Your part is the front end of the open cartridge holder on a caulking gun. The cartridge's shoulder presses forward on it with 1,500 N.

Datum: the holder's axis and the cap's front face. Cartridges are 47 to 50 mm outside with a 15 mm neck, and drop in sideways from the open side, neck included. Assembly tools up to 20 mm across must pass through the nozzle opening.

Two steel straps, 22 mm wide and curved to 28 mm inside radius, are welded on outside. Their middles lie 76.5° to each side of the middle of the closed side. They end 4.5 mm behind the front face, with the welds 9.5 mm behind it. The holder is painted after welding and used on wet sites. 100,000 a year.

The cap is a shallow drawn cup with one side cut away. Outside it is 56 mm, to match the straps' 28 mm radius; inside, 51 mm takes the 50 mm cartridge. The wall is 15 mm deep, which gives the straps a lap of 10.5 mm.

A slot 22 mm wide runs from the axis out through the open side, with its mouth rounded at 4 mm so that the neck finds it. The wall drops there to a 5 mm lip, and the cap ends 14.5 mm past the axis. On the closed side the rim flares by 0.6 mm to lead the cartridge in.

The open side weakens the floor just where it carries the thrust, so the sheet is 2.5 mm S355. I still expect about 320 MPa at the cut wall, against a yield of 355, and that must be tested. It is blanked, drawn with a 6 mm corner, trimmed, and powder coated with the welded holder.

The part in FreeCAD (millimetres):

```python
"""Front cap."""

import math

import FreeCAD as App
import Part
from FreeCAD import Vector

CAP_T = 2.5
CAP_D = 56
CAP_CORNER = 6
CAP_DEPTH = 15
CAP_LIP = 5
CAP_TIP = -14.5
CAP_CUT = [(-3.3, CAP_DEPTH + 1, 0), (-4.7, CAP_LIP, 4), (CAP_TIP, CAP_LIP, 1), (CAP_TIP, -1, 0), (-CAP_D, -1, 0), (-CAP_D, CAP_DEPTH + 1, 0)]
NOZZLE_SLOT, SLOT_MOUTH_R = 22, 4
FLARE_L, FLARE = 4, (3.7, 0.6)
CAP_SWELLS = [(0, 100, CAP_DEPTH - FLARE_L, *FLARE)]


def revolved(edges, angle=360):
    """The solid swept about Z by a closed profile."""
    return Part.Face(Part.Wire(edges)).revolve(Vector(0, 0, 0), Vector(0, 0, 1), angle)


def cup_form(diameter, corner, top, swells, inset=0):
    """The outside of a drawn cup or, inset by its thickness, the inside; +y is the cradle's closed side."""
    r = diameter / 2 - inset
    bend = corner - inset
    # The profile stands on the -y side, so the seam falls in the open front
    arc = Part.Arc(
        Vector(0, -(r - bend), inset),
        Vector(0, -(r - bend + bend * math.sqrt(0.5)), corner - bend * math.sqrt(0.5)),
        Vector(0, -r, corner),
    )
    lines = Part.makePolygon([
        Vector(0, -r, corner),
        Vector(0, -r, top),
        Vector(0, 0, top),
        Vector(0, 0, inset),
        Vector(0, -(r - bend), inset),
    ])
    form = revolved([arc.toShape()] + lines.Edges)
    for middle, span, start, ramp, rise in swells:
        points = [(r - 1, start), (r, start), (r + rise, start + ramp), (r + rise, top), (r - 1, top), (r - 1, start)]
        swell = revolved(Part.makePolygon([Vector(0, -x, z) for x, z in points]).Edges, span)
        swell.rotate(Vector(0, 0, 0), Vector(0, 0, 1), 180 + middle - span / 2)
        form = form.fuse(swell)
    return form


front_points = [Vector(-CAP_D, y, z) for y, z, radius in CAP_CUT]
front_cut = Part.Face(Part.makePolygon(front_points + front_points[:1])).extrude(Vector(2 * CAP_D, 0, 0))
for y, z, radius in CAP_CUT:
    if radius:
        corner_edge = min(front_cut.Edges, key=lambda e: e.CenterOfMass.distanceToPoint(Vector(0, y, z)))
        front_cut = front_cut.makeFillet(radius, [corner_edge])

slot_r = NOZZLE_SLOT / 2
slot_end = Part.Arc(Vector(slot_r, 0, 0), Vector(0, slot_r, 0), Vector(-slot_r, 0, 0))
slot_sides = Part.makePolygon([
    Vector(-slot_r, 0, 0),
    Vector(-slot_r, -CAP_D, 0),
    Vector(slot_r, -CAP_D, 0),
    Vector(slot_r, 0, 0),
])
nozzle_slot = Part.Face(Part.Wire([slot_end.toShape()] + slot_sides.Edges)).extrude(Vector(0, 0, CAP_DEPTH))

cap = (
    cup_form(CAP_D, CAP_CORNER, CAP_DEPTH, CAP_SWELLS)
    .cut(cup_form(CAP_D, CAP_CORNER, CAP_DEPTH, CAP_SWELLS, CAP_T))
    .cut(front_cut)
    .cut(nozzle_slot)
    .removeSplitter()
)
mouth_edges = [
    e for e in cap.Edges
    if abs(abs(e.CenterOfMass.x) - slot_r) < 0.01 and abs(e.CenterOfMass.y - CAP_TIP) < 0.01
]
cap = cap.makeFillet(SLOT_MOUTH_R, mouth_edges)

result = cap
Part.show(result)
```
